- A fixed bar to which bundles of cables are tied along the stainless walls and ceiling of a solvent cabinet.
- Bundles are 4 to 9 mm thick, with ties at any point over about 350 mm. A tie must pass right round its anchor.
- Tightest place: an electrical enclosure with walls 457 apart and a bar on each. A mounting plate 396 wide, centred between them, is pushed in past both bars.
- The walls are 1.5 mm sheet. They must not be pierced, as the enclosure holds a gas purge.
- Load: the cables' weight and a hand's pull.
- Solvent vapour; no edge may wander into the plate's path.
- 200 a year.

With no holes allowed in the wall, the bar is welded on edge, and 304 matches the sheet. It is a flat strip, laser-cut from 4 mm plate, so one cut makes the whole part and nothing is folded.

It is 400 long and stands 25 off the wall. Two such bars leave 407 between them, and the 396 plate passes with 5.5 on each side. Bars 31 high would already touch it.

Four slots of 85 x 13 leave a 6 mm rail along the outer edge. Ties go through the slots and round that rail almost wherever they are wanted, which separate tie mounts wouldn't allow. The lower strip, also 6 high, gives a continuous edge to weld. The slots' corners have a radius of 3. Three webs between the slots and the metal at each end, all 12 wide, join the two strips.

The webs are there for a hand's pull. Over a single slot of 376, with 200 N at the middle and both ends held, the moment would be 200 x 376 / 8 = 9400 Nmm. That would put 390 MPa in the 6 x 4 section when it is pulled off the wall and 590 when it is pulled sideways, and 304 yields at about 210. Over a slot of 85 the moment is 200 x 85 / 8 = 2125 Nmm, and the worst stress in the rail is 133 MPa. A sideways pull right beside a web also bends the web's foot, 16 below the middle of the rail: 200 x 16 = 3200 Nmm, or 100 MPa. Webs 6 wide would reach 200 there, almost yield. The price is that no tie can sit on a web: one that would fall there goes just beside it, up to about 10 mm along.

The model, in FreeCAD:

```python
"""Short lacing bar."""

import FreeCAD as App
import Part
from FreeCAD import Vector

FIT = 4  # twice this is taken off the bar's rise, to let the mounting plate pass
LACING_D = 6
LACING_T = 4
LACING_WEBS = 3  # across the slot, so that a hand's pull doesn't bend the rail
LACING_RISE = 30
SHORT_BAR = 400
LOW_RISE = LACING_RISE - 2 * FIT  # the mounting plate passes between two short bars in the enclosure


def window(w, h, r, at):
    x, y = at
    box = Part.makeBox(w, h, 40, Vector(x - w / 2, y - h / 2, -20))
    return box.makeFillet(r, [e for e in box.Edges if e.BoundBox.ZLength > 39])


def lacing_bar(length, rise=LACING_RISE):
    """A slotted strip that is welded on edge; ties go round its outer rail."""
    high = rise + LACING_D / 2
    strip = Part.makeBox(length, high, LACING_T, Vector(0, 0, -LACING_T))
    web = 2 * LACING_D  # as wide as the metal at each end
    pitch = (length - web) / (LACING_WEBS + 1)
    for n in range(LACING_WEBS + 1):
        strip = strip.cut(window(pitch - web, high - 2 * LACING_D, 3, (web / 2 + pitch * (n + 0.5), high / 2)))
    return strip


result = lacing_bar(SHORT_BAR, rise=LOW_RISE)
Part.show(result)
```
